Block of a lathe tool post. Heights count from its underside, distances from its upright axis.

- Stands on a flat slide. Holders' height nuts rest on its top, at 68 to 71 mm; a hub turns above 70.5.
- Two stations at 90°: holders with 60° dovetails, 45.5 mm wide at the floor, 10.6 deep. Post's dovetail face at 42.
- Cam, lowered from above: foot at 15, journals 29.96 mm (15 to 24) and 37.96 mm (above 46), between them a radius of 18.1.
- Sleeve: M20 × 1 below 15, shoulder 24.9 mm across at 15, pressing with 37 kN.
- Pistons at height 35: head 19.98 mm; pressed bush 20.04 mm, from 23.6 to 32.9; pad 22.5 × 34.5 mm, corners R5.75, its back never nearer than 33.1.
- Pad force 9 kN.
- M8 accessory thread on a free side.
- Chips and coolant; 3,000 a year.

Holders slide on and off for years, so the block is 42CrMo4, milled from sawn stock, hardened, then ground on bores and dovetails. The hard floor also takes the sleeve's shoulder: 37 kN on 157 mm² is 236 MPa.

The dovetails run the full 70 mm height, so cutter and wheel pass through. They are 10.5 mm high and 44.6 mm over the sharp corners, which lets a holder slide on loosely. A 1 mm deep relief leaves two lands 7 mm wide to grind.

The bore steps from 38 to 30 mm and then to the thread, all worked from above. The piston holes are a plain 20 mm, worked from outside. Each pad pocket has 0.15 mm of play all round and a floor at 32.9, so the pad never touches it. Beside the pocket's floor 5.6 mm of steel remains on each side.

The part in FreeCAD (millimetres):

```python
"""Body."""

import math
import FreeCAD as App
import Part
from FreeCAD import Vector

BODY_H = 70
BACK = 39  # axis to the two plain sides
SHOULDER = 31.5  # axis to the faces that the dovetails stand on
EDGE = 0.7  # chamfer
STATIONS = (0, 90)  # the first dovetail looks to -y, the second to +x
LAND = 42  # axis to the lands
DOVETAIL_W = 44.6  # over the sharp corners
DOVETAIL_ANGLE = 60
TIP_W = 42.6  # over the blunted tips
TIP_EDGE = 0.6
ROOT_R = 0.3  # ends below the lips of a clamped holder, which stand 0.7 above the shoulders
CENTRE_W, CENTRE_DEPTH = 27.4, 1  # relieved middle, between the lands
FLANK_SLOPE = math.tan(math.radians(90 - DOVETAIL_ANGLE))
NECK_W = DOVETAIL_W - 2 * (LAND - SHOULDER) * FLANK_SLOPE
BORE_D, BORE_STEP_Z = 38, 23
SEAT_D, FLOOR_Z = 30, 15
SLEEVE_THREAD = 20
SLEEVE_SINK_D = 20.5
SIDE_THREAD = 8
SIDE_Y = -10.5
SIDE_SINK_D = 10.5
SIDE_DEPTH = 15
PISTON_Z = 35
PAD_W, PAD_H, PAD_R = 22.5, 34.5, 5.75
PAD_GAP = 0.15
POCKET_FLOOR = 32.9
HEAD_D = 20
BUSH_EDGE = 0.3


def body_outline():
    """Corners of the body's section, anticlockwise, with sharp dovetail roots."""
    tip_y = LAND - (DOVETAIL_W - TIP_W) / 2 / FLANK_SLOPE
    half = [(NECK_W / 2, SHOULDER), (TIP_W / 2, tip_y), (TIP_W / 2, LAND - TIP_EDGE), (TIP_W / 2 - TIP_EDGE, LAND)]
    dovetail = [(-u, v) for u, v in half] + half[::-1]
    return [(-BACK, EDGE - SHOULDER), (EDGE - BACK, -SHOULDER), *[(u, -v) for u, v in dovetail],
            (SHOULDER - EDGE, -SHOULDER), (SHOULDER, EDGE - SHOULDER), *[(v, u) for u, v in dovetail],
            (SHOULDER, BACK - EDGE), (SHOULDER - EDGE, BACK), (EDGE - BACK, BACK), (-BACK, BACK - EDGE)]


def countersunk_hole(point, direction, radius, sink_radius, depth):
    """Cutter for a hole with a 90 degree countersink, from its mouth inward."""
    hole = Part.makeCylinder(radius, depth, point, direction)
    return hole.fuse(Part.makeCone(sink_radius, radius, sink_radius - radius, point, direction))


points = [Vector(x, y, 0) for x, y in body_outline()]
body = Part.Face(Part.makePolygon(points + points[:1])).extrude(Vector(0, 0, BODY_H))

roots = []
for e in body.Edges:
    c = e.CenterOfMass
    if abs(c.z - BODY_H / 2) < 0.01 and abs(min(abs(c.x), abs(c.y)) - NECK_W / 2) < 0.01:
        roots.append(e)
body = body.makeFillet(ROOT_R, roots)

ends = [e for e in body.Edges if e.CenterOfMass.z < 0.01 or e.CenterOfMass.z > BODY_H - 0.01]
body = body.makeChamfer(EDGE, ends)

down = Vector(0, 0, -1)
body = body.cut(countersunk_hole(Vector(0, 0, BODY_H), down, BORE_D / 2, BORE_D / 2 + EDGE, BODY_H - BORE_STEP_Z))
body = body.cut(countersunk_hole(Vector(0, 0, BORE_STEP_Z), down, SEAT_D / 2, SEAT_D / 2 + EDGE, BORE_STEP_Z - FLOOR_Z))
body = body.cut(countersunk_hole(Vector(0, 0, FLOOR_Z), down, SLEEVE_THREAD / 2, SLEEVE_SINK_D / 2, FLOOR_Z))
body = body.cut(Part.makeCone(SLEEVE_SINK_D / 2, SLEEVE_THREAD / 2, (SLEEVE_SINK_D - SLEEVE_THREAD) / 2))

# cutters of the first station
centre = Part.makeBox(CENTRE_W, CENTRE_DEPTH, BODY_H, Vector(-CENTRE_W / 2, -LAND, PISTON_Z - BODY_H / 2))
pocket_w, pocket_h, pocket_depth = PAD_W + 2 * PAD_GAP, PAD_H + 2 * PAD_GAP, LAND - POCKET_FLOOR
pocket = Part.makeBox(pocket_w, pocket_depth, pocket_h, Vector(-pocket_w / 2, -LAND, PISTON_Z - pocket_h / 2))
pocket = pocket.makeFillet(PAD_R + PAD_GAP, [e for e in pocket.Edges if abs(e.Length - pocket_depth) < 0.01])
head = countersunk_hole(Vector(0, -POCKET_FLOOR, PISTON_Z), Vector(0, 1, 0),
                        HEAD_D / 2, HEAD_D / 2 + BUSH_EDGE, POCKET_FLOOR)

for station in STATIONS:
    for cutter in (centre, pocket, head):
        body = body.cut(cutter.rotated(Vector(0, 0, 0), Vector(0, 0, 1), station))

body = body.cut(countersunk_hole(Vector(-BACK, SIDE_Y, PISTON_Z), Vector(1, 0, 0),
                                 SIDE_THREAD / 2, SIDE_SINK_D / 2, SIDE_DEPTH))

result = body
Part.show(result)
```
